A ball bearing sits in the front hub of a servo motor, and something has to hold its outer ring in. That is this part. Take the bearing's rear face as zero, rearward positive.

The outer ring is 52 mm outside, with a flat land from 45 mm outward; seals lie inside that. The hub is 75 mm across and ends at -0.3. Four M4 screws come through it from the front on a 65 mm circle at 45°, and their tips reach 5. Two 4 mm dowels at 0° and 180° on the same circle stand out to 2.2. They must never work loose into the rotor behind.

A 33 mm shaft collar turns inside. The windings begin at 9, and the casting round about leaves 103 mm. Thrust on the ring is up to 450 N rearward. We build 1,500 motors a year.

This is a flat clamping job, so a 5 mm S355 plate cut by laser does it, drilled and tapped in a jig and zinc plated.

The 45 mm bore lets the plate press on the ring's land and miss the seal, with 6 mm all round the turning collar. The 77 mm outside covers the hub. At 5 mm thick the plate gives each M4 screw about seven threads for a share of 450 / 4 = 113 N, ends level with the screw tips, and leaves 4 mm to the windings.

The dowel holes are 4.2 mm wide and blind, 2.7 mm deep on the hub side. A loose dowel can move 0.8 mm, a little way into the drill's cone, and then meets steel. With through holes it could walk into the rotor. The dowels also centre the plate, so the screws find their threads from the far side of the hub.

The part in build123d (millimetres):

```python
"""Bearing retainer. Clamps the front bearing's outer ring; two dowels in the hub centre and clock it, and its blind holes keep them from the rotor.
Drawn with Z to the front: z = 0 is the plate's rear face, and the face at z = 5 presses on the bearing."""

import math
from build123d import *

JIG_DRILL_POINT = 118
DOWEL_SLIP_D = 4.2
RETAINER_PCD = 65
ABUTMENT_D = 45
RETAINER_D = 77
RETAINER_T = 5
RETAINER_DOWELS = (0, 180)
RETAINER_SOCKET_L = 2.7


def tan(angle):
    return math.tan(math.radians(angle))


def polar(radius, angle):
    return radius * math.cos(math.radians(angle)), radius * math.sin(math.radians(angle))


def half_section(points):
    """A section to revolve about Z, from corners (radius, z) or (radius, z, fillet)."""
    with BuildSketch(Plane.XZ) as section:
        Polygon(*[p[:2] for p in points], align=None)
        for r, z, radius in (p for p in points if len(p) == 3):
            fillet(section.vertices().sort_by_distance((r, z, 0))[0], radius)
    return section.sketch


r = DOWEL_SLIP_D / 2
with BuildPart() as socket:
    revolve(half_section([(0, 0), (r, 0), (r, -RETAINER_SOCKET_L), (0, -RETAINER_SOCKET_L - r / tan(JIG_DRILL_POINT / 2))]), Axis.Z)
with BuildPart() as retainer:
    with BuildSketch():
        Circle(RETAINER_D / 2)
        Circle(ABUTMENT_D / 2, mode=Mode.SUBTRACT)
        with PolarLocations(RETAINER_PCD / 2, 4, 45):
            Circle(4 / 2, mode=Mode.SUBTRACT)
    extrude(amount=RETAINER_T)
    with Locations(*[(*polar(RETAINER_PCD / 2, a), RETAINER_T) for a in RETAINER_DOWELS]):
        add(socket.part, mode=Mode.SUBTRACT)

result = retainer.part
```
